We need a closure for the rear of a servo motor's cover, 2,000 a year. It keeps out coolant mist and carries the encoder cable's gland.

Take the cover's rear face and axis as datum, seen from the pulley end. The cover is 140 mm square with 84 mm flats and a recess at each corner. The recess flanks stand 14° off square to the flats and meet in a 13 mm radius; the outer edges are rounded to 1 mm. It has four M4 threads, 9 deep, on a 142 mm circle at 60°, 150°, 240° and 330° from the right. A sponge ring, 114 to 123.5 mm in diameter and 1.5 thick, lies in a recess 1 mm deep and must be squeezed flush.

The gland is M12 x 1.5 with 8 mm of thread, a seal 0.65 thick when tight and a lock nut 3 thick. Its axis lies 4 mm right and 12 mm below the datum axis. Dealers take this part off to reach the encoder, so it must survive repeated removal.

A flat sheet does the whole job, because the cover's recess already sets the squeeze: the plate comes down metal to metal and the sponge ends at 1 mm. I cut it by laser from 5052-H32, which needs no tool.

The gland settles the thickness. Its 8 mm thread has to pass the seal, the plate and the nut: 0.65 + 3 + 3 = 6.65 mm. So 3 mm fits with a little thread to spare, and is stiff enough to be taken off and refitted.

The outline repeats the cover's section, recesses included, so no corner stands out past the body. Four 4.5 mm holes clear the M4 screws, and a 12.2 mm hole takes the gland. The edges are tumbled and the plate is painted.

CAD program (OpenSCAD, mm):

```openscad
// End plate, seen from the pulley end: x to the right, y up. z = 0 is its outer face; the cover's rear face lies at z = 3.

$fn = 96;

FRAME = 140;
HALF = FRAME / 2;
FLAT = 84;  // width of each side between the corner recesses
FLANK_ANGLE = 14;
RECESS_R = 13;
EDGE_R = 1;
END_T = 3;
CLEARANCE = 4.5;  // M4
SCREW_R = 71;
SET_B = 60;
GLAND_HOLE = 12.2;
GLAND_AT = [4, -12];

eps = 0.01;

RECESS_CORNER = FLAT / 2 + (HALF - FLAT / 2) * tan(FLANK_ANGLE) / (1 + tan(FLANK_ANGLE));

function turn(p, angle) = [
    p[0] * cos(angle) - p[1] * sin(angle),
    p[0] * sin(angle) + p[1] * cos(angle)
];

// The cover's square section; the recess at each corner gives a key room at the bolts that hold the motor to its machine.
module body_outline() {
    corner = [[HALF, FLAT / 2], [RECESS_CORNER, RECESS_CORNER], [FLAT / 2, HALF]];
    offset(r = EDGE_R) offset(delta = -EDGE_R)
        offset(r = -RECESS_R) offset(delta = RECESS_R)
            polygon([for (k = [0:3], p = corner) turn(p, 90 * k)]);
}

module hole(diameter) {
    translate([0, 0, -eps])
        cylinder(d = diameter, h = END_T + 2 * eps);
}

difference() {
    linear_extrude(height = END_T)
        body_outline();
    for (k = [0:3])
        rotate([0, 0, SET_B + 90 * k])
            translate([SCREW_R, 0, 0])
                hole(CLEARANCE);
    translate(GLAND_AT)
        hole(GLAND_HOLE);
}
```
